A gripper finger is a two-armed lever: a link pushes its tail outward and its tip closes on the work. Datum: the pivot axis; up is toward the tip.

- Pivot: shaft 7.98, between fixed faces 17.23 apart. Flanged bushes of 8 × 10 × 7.5, flange 15 × 1, have a 1 mm bend under the flange.
- Link: 8.8 thick and 12 high, on a 4.98 pin at 22 below the pivot. It comes from the gripping side, at 55° to 90° to the tail.
- Jaws: slot for a width of 14.9 to 15.0; two M6 at 18 and 34 above the pivot, the upper one 8 from the tip; seat 5.5 from the pivot plane on the gripping side.
- Floor 32 below the pivot.
- Up to 65 N·m about the pivot, with jaws reaching 100; millions of grips.
- Open to damp and dust. 2,400 a year.

The inner jaw hole is the critical section. Work pressed at 100 mm puts 65 × 82 / 100 = 53 N·m there, on about 180 mm³: 300 MPa, before the hole's own stress peak. That rules out 6061 aluminium. The finger is milled from C45 and hardened and tempered to 30 HRC, for a yield of about 700.

It is cut 14.93 wide, and 10 µm of nickel a side brings it to 14.95 for the jaw's slot. The tip is 11 thick. The hub is 16, to keep metal round the 10 mm bore. Both mouths of that bore are countersunk by 1, so the bushes' flanges lie flat.

The tail is a fork 9 wide. Its floor lies 9.5 below the pivot and rises to 7.5 on the gripping side, where the open link folds up. The tail ends at 29 and clears the floor by 2.7 as it swings. Both bores are ground after hardening, to 10.02 and 5.02, and the nickel brings them to 10 and 5. Ground to a plain 5, the pin's hole would close to 4.98 and leave the 4.98 pin no play.

CAD program (CadQuery, mm):

```python
"""Finger. The pivot is the y axis; the gripping side is -x."""

import cadquery as cq

SINK = 0.3  # countersink at the pin hole's mouths
FINGER_L, TIP_T = 42, 11
JAW_SLOT = 15  # the user's jaw takes a finger of 14.9 to 15.0 across
FINGER_W = JAW_SLOT - 0.07  # before plating
HUB_T, SHOULDER, SHOULDER_CHAMFER, ROOT_R = 16, 10, 1, 0.762
TAIL_END, TAIL_CHAMFER, FINGER_EDGE = 29, 4, 0.4
JAW_HOLES = (FINGER_L - 8, FINGER_L - 8 - 16)  # jaw face: 2 x M6, 16 apart
FORK_W, FORK_ROOT = 9, 9.5
RAMP_X, RAMP_Z = 5, 7.5  # the fork's floor is relieved for the open link
TAIL = 22
PLATING = 0.02  # by which the nickel narrows a bore; both are drawn as ground, before plating
PIN_HOLE = 5
BUSH_OD = 10
BUSH_ROOT_R = 1  # the bend under a wrapped bush's flange, to ISO 3547-1; its seat is countersunk by as much


def half_section(points):
    """The half section of a round piece, from (radius, z) corners."""
    return cq.Workplane("XZ").polyline(points).close()


def through_hole(d, length, sink=SINK):
    """A hole down from z = 0, countersunk at both ends."""
    r = d / 2
    section = half_section([(0, 0), (r + sink, 0), (r, -sink), (r, sink - length), (r + sink, -length), (0, -length)])
    return section.revolve(360, (0, 0), (0, 1))


def cut(body, cutter, mouths, outward):
    """Takes the cutter out of the body at each mouth; outward is the face's normal."""
    for mouth in mouths:
        body = body.cut(cutter.val().moved(cq.Plane(origin=mouth, normal=outward).location))
    return body


def finger_outline():
    """The +x half of the finger's side view, from tail to tip, as (x, z)."""
    hub, tip = HUB_T / 2, TIP_T / 2
    return [(hub - TAIL_CHAMFER, -TAIL_END), (hub, TAIL_CHAMFER - TAIL_END), (hub, SHOULDER - SHOULDER_CHAMFER),
            (hub - SHOULDER_CHAMFER, SHOULDER), (tip, SHOULDER), (tip, FINGER_L - FINGER_EDGE), (tip - FINGER_EDGE, FINGER_L)]


half, y = finger_outline(), FINGER_W / 2
finger = (
    cq.Workplane("XZ", origin=(0, y, 0))
    .polyline(half + [(-x, z) for x, z in reversed(half)])
    .close()
    .extrude(FINGER_W)
    .edges("|Y")
    .edges(cq.selectors.BoxSelector((-TIP_T / 2 - 0.1, -1, SHOULDER - 0.1), (TIP_T / 2 + 0.1, 1, SHOULDER + 0.1)))
    .fillet(ROOT_R)
    .faces("|Y")
    .edges()
    .chamfer(FINGER_EDGE)
)
fork = (
    cq.Workplane("XZ", origin=(0, FORK_W / 2, 0))
    .polyline([(HUB_T / 2, -FORK_ROOT), (-RAMP_X, -FORK_ROOT), (-HUB_T / 2, -RAMP_Z), (-HUB_T / 2, -TAIL_END), (HUB_T / 2, -TAIL_END)])
    .close()
    .extrude(FORK_W)
)
finger = finger.cut(fork)
finger = cut(finger, through_hole(BUSH_OD + PLATING, FINGER_W, BUSH_ROOT_R), [(0, y, 0)], (0, 1, 0))
finger = cut(finger, through_hole(PIN_HOLE + PLATING, FINGER_W), [(0, y, -TAIL)], (0, 1, 0))
finger = cut(finger, through_hole(6, TIP_T, FINGER_EDGE), [(TIP_T / 2, 0, z) for z in JAW_HOLES], (1, 0, 0))

result = finger
```
